- Cools a drone's rotor motor: it turns with the rotor, draws air up through the motor and throws it outward.
- Sits on the rotor cap's flat top, 109 mm across. That face is the datum, with the rotor axis as centre.
- The cap has air windows between 26 and 45 mm radius, and M3 threads at (±25, ±43).
- Rising through the plate: a hub of 43 mm at the centre, and two posts of 24 mm at (±41, 0).
- Propeller blades fold over it: stay within 9 mm above the datum. Sideways there is room to 75 mm radius.
- Up to 2,500 rpm in either sense, since the same piece serves both directions.
- Warm motor air, rain, spray.
- 240,000 a year.

A fan that must work in both senses needs straight radial vanes. There are 24, each 1.4 mm thick and 5 mm high, under a disc 2 mm thick and 131 mm across. They start at 47 mm radius, just outside the cap's windows, and run out to 65 mm, past the cap's edge. Air that rises through the windows is caught under the disc and thrown clear.

The vanes and four screw pads stand on the cap, so the piece is 7 mm high and stays under the blades. Openings of 43.5 and 24.6 mm clear the hub and posts.

It is moulded in PA6-GF30, which keeps its stiffness in warm air. All vanes and pads point one way, so the mould opens straight without slides. The rim runs at only 262 rad/s x 0.0655 m = 17 m/s, so thin walls are enough.

The model, in build123d:

```python
"""Fan plate. z runs up the rotor axis; the cap's flat top, the datum, lies at z = 97 (FAN_Z)."""

import math
from build123d import *

SIDES = (1, -1)
DRAFT = 1.5
FAN_Z = 97
FAN_D, FAN_TOP, FAN_VANES = 131, 104, 24
FAN_SCREWS = [(x * 25, y * 43) for x in SIDES for y in SIDES]
PIVOT_R = 41


def cut(*solids):
    add(list(solids), mode=Mode.SUBTRACT)


def rod(start, end, d, draft=0):
    """A round bar, d across at its start, that narrows by the draft."""
    run = Vector(end) - Vector(start)
    plane = Plane(start, z_dir=run)
    if draft:
        return Solid.make_cone(d / 2, d / 2 - run.length * math.tan(math.radians(draft)), run.length, plane)
    return Solid.make_cylinder(d / 2, run.length, plane)


def post(at, z0, z1, d, draft=DRAFT):
    return rod((*at, z0), (*at, z1), d, draft)


def oblong(x0, x1, y0, y1):
    return [(x0, y0), (x1, y0), (x1, y1), (x0, y1)]


def slab(outline, z0, z1, draft=0, r=0):
    """An outline (corners, or a sketch) at z0, extruded to z1 and narrowing by the draft."""
    face = Face(Wire.make_polygon(outline)) if isinstance(outline, list) else outline.face()
    face = face if face.normal_at().Z > 0 else Face(Wire.make_polygon(outline[::-1]))
    face = face.fillet_2d(r, face.vertices()) if r else face
    rise = Vector(0, 0, abs(z1 - z0))
    solid = Solid.extrude_taper(face, rise, draft) if draft else Solid.extrude(face, rise)
    return Pos(0, 0, z0) * (solid if z1 > z0 else solid.mirror(Plane.XY))


under = FAN_TOP - 2
with BuildPart() as fan:
    add(post((0, 0), under, FAN_TOP, FAN_D, 3))
    with PolarLocations(0, FAN_VANES, 180 / FAN_VANES):
        add(slab(oblong(47, FAN_D / 2 - 0.5, -0.7, 0.7), under, FAN_Z, 1))
    add([post(at, under, FAN_Z, 7) for at in FAN_SCREWS])
    for at, d in [((0, 0), 43.5), *(((side * PIVOT_R, 0), 24.6) for side in SIDES)]:
        cut(post(at, under, FAN_TOP + 1, d, -1), post(at, under, FAN_Z - 1, d, -1))
    cut(*(post(at, FAN_Z, FAN_TOP, 3.4, 0) for at in FAN_SCREWS))

result = fan.part
```
